Design the left-hand propeller for the ducted thrusters of an underwater robot. It has to push about equally well in both directions, roughly 22 N each way.

Seen from the duct's mouth, turning clockwise must drive water inward, towards the motor. The duct's throat is 80 mm. The shaft turns at up to 5000 rpm and can give 0.2 N m.

Datum is the shaft's front shoulder, z rising towards the motor. A 20 mm washer is clamped against that shoulder. The shaft is 5.5 mm thick from there to z = 21. A cross pin, 2 mm thick and 12 mm long, passes through it at z = 19. The fixed nose behind starts at z = 23 and is 26 mm across.

Fresh water, with some grit. Eight a year.

At eight a year a mould makes no sense, and twisted blades are slow to mill, so I print it in PA12 powder.

A thrust of 22 N through an 80 mm throat means water at about √(22 / (1000 x 0.005)) = 2.1 m/s. A pitch of 33 mm at 5000 rpm advances 2.75 m/s, which leaves room for slip. Three blades reach 78 mm, with 1 mm of tip clearance. Their sections are biconvex and the same fore and aft, so reverse works like forward. The round edges are 0.8 mm thick, as thin as the powder forms reliably.

The hub is 26 mm across, like the nose, and ends 2 mm before it. It lies between washer and pin with 0.52 mm of play, which keeps the nut from squeezing the nylon. A powder print can come out 0.3 mm too long, and a hub that started right at the shoulder would have only 0.02 mm to spare: the washer would miss its shoulder and the nut would squeeze the hub. So the hub's front face lies at z = 0.5, and even the long print keeps 0.22 mm. A 2.3 mm slot in its rear face takes the pin. At 0.2 N m each end of the pin presses with about 23 N on 6.3 mm², or 3.6 MPa.

CAD program (CadQuery, mm):

```python
"""Left propeller. The shaft's front shoulder, the brief's datum, lies at z = 10 here; z rises towards the motor."""

import math
import cadquery as cq

PROP_D, PROP_PITCH, PROP_BLADES = 78, 33, 3  # at rated speed 23 N for 0.125 N m in open water
HUB_D, HUB_Z, HUB_END, BLADE_Z = 26, 10, 31, 20
HUB_PLAY = 0.5  # the hub starts this far behind the shoulder, so that the nut clamps only the washer, even on a print 0.3 too long
BLADE, BLADE_EDGE = [(9, 20, 4.5), (19, 18, 3.2), (30, 13, 1.9), (40, 8, 1)], 0.8  # radius, chord and thickness of biconvex foils, which work both ways; their round edges are the thinnest that nylon powder forms
HUB_SEAT = 5.5
PIN_D, PIN_L, PIN_Z = 2, 12, (29, 74)  # the cross pin; only the first height, 29, is used here


def foil(r, chord, thickness):
    end = (chord - BLADE_EDGE) / 2
    angle = hand * math.atan(PROP_PITCH / (2 * math.pi * r))
    plane = cq.Plane(origin=(r, 0, BLADE_Z), xDir=(0, math.cos(angle), math.sin(angle)), normal=(1, 0, 0))
    return (
        cq.Workplane(plane)
        .moveTo(-end, -BLADE_EDGE / 2)
        .threePointArc((0, -thickness / 2), (end, -BLADE_EDGE / 2))
        .threePointArc((chord / 2, 0), (end, BLADE_EDGE / 2))
        .threePointArc((0, thickness / 2), (-end, BLADE_EDGE / 2))
        .threePointArc((-chord / 2, 0), (-end, -BLADE_EDGE / 2))
        .close()
        .val()
    )


hand = -1

blade = cq.Workplane(obj=cq.Solid.makeLoft([foil(*section) for section in BLADE])).intersect(
    cq.Workplane("XY").circle(PROP_D / 2).extrude(HUB_END)
)

screw = (
    cq.Workplane("XY", origin=(0, 0, HUB_Z + HUB_PLAY))
    .circle(HUB_D / 2)
    .extrude(HUB_END - HUB_Z - HUB_PLAY)
    .faces("|Z")
    .edges()
    .chamfer(1.5)
)
for i in range(PROP_BLADES):
    screw = screw.union(blade.rotate((0, 0, 0), (0, 0, 1), i * 360 / PROP_BLADES))

bore = cq.Workplane("XY").circle(HUB_SEAT / 2 + 0.1).extrude(HUB_END + 1)
pin_slot = cq.Workplane("XY", origin=(0, 0, PIN_Z[0] - PIN_D / 2 - 0.02)).box(
    PIN_L + 1, PIN_D + 0.3, HUB_END, centered=(True, True, False)
)

result = screw.cut(bore).cut(pin_slot)
```
